Halfway up a humanoid robot's column, four posts from below end and four others, set differently, carry on upward. One plate joins them.

- Datum: plate centre; x to the robot's left, y to its back.
- Lower posts, 20 mm square with M6 end threads: (±40, ±55).
- Upper posts, the same section: x ±72, y −20 and 36.
- A 0.95 kg computer stands on top, with M4 threads at (±45, ±13).
- Two cable bundles pass at (0, ±62), in foam plugs made for 36 mm holes.
- The body shell leaves a radius of 99 mm.
- Worst load: a 100 N knock on the face, front to back, 520 mm above the plate.
- Indoors, hidden; 50 a year.

The knock brings 100 × 0.52 = 52 N m. The upper posts stand in rows 56 mm apart, so each post pulls or pushes with 465 N. The nearest lower post can be 47 mm away, and the plate has to carry that offset in bending: 22 N m.

I count on a strip 50 mm wide, less a 6.6 mm screw hole. At 4.76 mm thickness that gives 133 MPa, against roughly 240 MPa at which 6061-T6 yields. A 3 mm sheet would see about 335 MPa and bend for good, so the thicker plate is needed.

The outline is a plain disc of 190 mm. The outermost corners of the upper posts lie at radius 94, so they are just supported, and 4 mm remains to the shell. It is laser-cut flat, with the screw holes drilled. All post holes are clearance holes, because the threads are in the posts.

The model, in CadQuery:

```python
"""Waist plate."""

import cadquery as cq

SPINE_Y = 8  # the neck and both shoulder axes lie in this plane
PLATE = 4.76
CLEAR = {2.5: 2.9, 3: 3.4, 4: 4.5, 5: 5.5, 6: 6.6, 8: 9}
WAIST_R = 95
LOWER_POSTS = [(x, y) for x in (-40, 40) for y in (-55, 55)]
UPPER_POSTS = [(x, SPINE_Y + y) for x in (-72, 72) for y in (-28, 28)]
COMB_HOLE = 36
WAIST_WAYS = [(0, -62), (0, 62)]
COMPUTER_SCREWS = (90, 26)

plate = (
    cq.Workplane("XY")
    .circle(WAIST_R)
    .extrude(PLATE)
    .faces(">Z")
    .workplane(origin=(0, 0, PLATE))
    .pushPoints(WAIST_WAYS)
    .hole(COMB_HOLE)
    .faces(">Z")
    .workplane(origin=(0, 0, PLATE))
    .pushPoints(LOWER_POSTS + UPPER_POSTS)
    .hole(CLEAR[6])
    .faces(">Z")
    .workplane(origin=(0, 0, PLATE))
    .rarray(*COMPUTER_SCREWS, 2, 2)
    .hole(CLEAR[4])
)

result = plate
```
